A racing quadcopter carries its 42 g lithium pouch pack strapped under a flat frame plate, and something between them must stop the pack from sliding in hard turns and crashes and keep screw heads from pressing into it. Take the middle of the pack's 63 x 21 mm top face as the origin, with y toward the tail. Heads 1.6 mm high stand down from the plate at (0, -8.9) and (0, 27.1), each 4 mm across, and at (±5.5, -26.7), 3.8 mm across. The strap runs up both long sides of the pack. Pilots change packs after every heat, outdoors. 3,000 craft are built a year.

Grip and padding together point to rubber. Natural rubber sheet with an adhesive back is die-cut, which needs only a cheap steel-rule tool, and the pad stays on the plate when the pack is changed.

The sheet is 3 mm thick, so the 1.6 mm heads stay 1.4 mm short of the pouch. At 49 mm long the pad ends 0.3 mm short of the two front heads and 0.6 mm short of the rear one. The remaining head lies inside the outline and gets a 5 mm hole, 0.5 mm clear all round. The width of 16 mm keeps the pad inside the pack's sides, clear of the strap. The corners have a 2 mm radius, so they are less likely to peel.

The model, in OpenSCAD:

```openscad
// Grip pad.

$fn = 96;

eps = 0.01;

stack_y = 11.1;
stack_pattern = 25.5;
stack_r = stack_pattern / sqrt(2);
pack_y = 2;
grip_size = [16, 49, 3];  // it keeps the pouch off the screws' heads
grip_corner = 2;
grip_hole = 5;
grip_hole_at = [0, stack_y - stack_r - pack_y];

module rounded_rectangle(size, r) {
    offset(r)
        square([size[0] - 2 * r, size[1] - 2 * r], center = true);
}

module pad() {
    difference() {
        linear_extrude(grip_size[2])
            rounded_rectangle(grip_size, grip_corner);
        translate([grip_hole_at[0], grip_hole_at[1], -eps])
            cylinder(h = grip_size[2] + 2 * eps, d = grip_hole);
    }
}

pad();
```
